Two hand latches, one at each side, hold down a drone's battery hatch. Datum: the latch's pivot on the lower body, y up.

- Pivot: a shoulder screw, 5 mm across. Between the body's face and its head are 5.5 mm, of which a spring washer takes 0.5.
- The hatch carries a 5 mm pin. Closed, it stands at (0, 17), and foam seals push it up with 15 N.
- When the hatch is first set down, the pin stands up to 3 mm higher; the latch must draw it down.
- It must stay shut in vibration, without a separate lock.
- To open, it turns 60° anticlockwise and frees the pin's path straight up. A 5 mm peg at (-14.4, -5.0) ends the turn.
- Worked with a gloved finger, outdoors.
- 160 a year.

A flat hook does all of this, so it is laser-cut from 5 mm 6061-T6, which with the washer fills the space under the screw's head. The pivot hole is drilled to 5.1 mm afterwards for a smooth turn.

The hook's underside is a cam. Near its nose it lies about 22 mm from the pivot, and where the pin rests, 19.5 mm. The rounded nose catches the pin a little higher still, so turning the latch pulls the hatch down by about 3 mm.

That underside is tilted so that the closed latch stands 3° past dead centre. The seals' 15 N then acts 17 x sin 3° = 0.9 mm to the closing side of the pivot, and presses the hook's back against the pin. Vibration has to overcome that and the spring washer.

A tab reaches 26 mm below the pivot, a longer lever than the hook's, for the finger. The straight back edge, 9 mm from the pivot, lies against the peg when open.

The part in build123d (millimetres):

```python
"""Hatch latch. Shut, its nose is LATCH_PAST degrees past dead centre, so that the seals' push holds it against the pin."""

import math
from build123d import *

LATCH_T = 5
LATCH_PIN_D = 5
LATCH_REACH = 17
LATCH_NOSE = 13
LATCH_BACK = 9
LATCH_TAB = 26
LATCH_BORE = LATCH_PIN_D + 0.1
LATCH_PAST = 3
CUT = Mode.SUBTRACT
sin, cos, tan = (lambda a, f=f: f(math.radians(a)) for f in (math.sin, math.cos, math.tan))


def holes(points, d):
    with Locations(*points):
        Circle(d / 2, mode=CUT)


def bend_at(before, corner, after, radius):
    """Start, middle and end of the arc that rounds a corner."""
    u, v = (before - corner).normalized(), (after - corner).normalized()
    half = u.get_angle(v) / 2
    return corner + u * (radius / tan(half)), corner + (u + v).normalized() * (radius / sin(half) - radius), corner + v * (radius / tan(half))


def rounded_line(points, closed=True):
    """Lines through (x, y, corner radius)."""
    at = [Vector(p[0], p[1]) for p in points]
    turns = [bend_at(at[k - 1], at[k], at[(k + 1) % len(at)], p[2]) if p[2] else (at[k],) for k, p in enumerate(points)]
    edges = []
    for k, turn in enumerate(turns):
        if len(turn) == 3:
            edges.append(Edge.make_three_point_arc(*turn))
        if closed or k + 1 < len(turns):
            edges.append(Edge.make_line(turn[-1], turns[(k + 1) % len(turns)][0]))
    return Wire(edges)


def rounded_polygon(points):
    return Face(rounded_line(points))


r, slope = LATCH_PIN_D / 2, tan(LATCH_PAST)
nose = LATCH_REACH + r / cos(LATCH_PAST)
with BuildPart() as latch:
    with BuildSketch():
        add(rounded_polygon([(-4.5, -LATCH_TAB, 3.5), (4.5, -LATCH_TAB, 3.5), (8, 2, 8), (-r, 11, 4), (-r, nose + r * slope, 1), (LATCH_NOSE, nose - LATCH_NOSE * slope, 1.5),
                             (LATCH_NOSE, nose + 4, 2), (-LATCH_BACK, nose + 7, 7), (-LATCH_BACK, 0, 12)]))
        holes([(0, 0)], LATCH_BORE)
    extrude(amount=LATCH_T)

result = latch.part
```
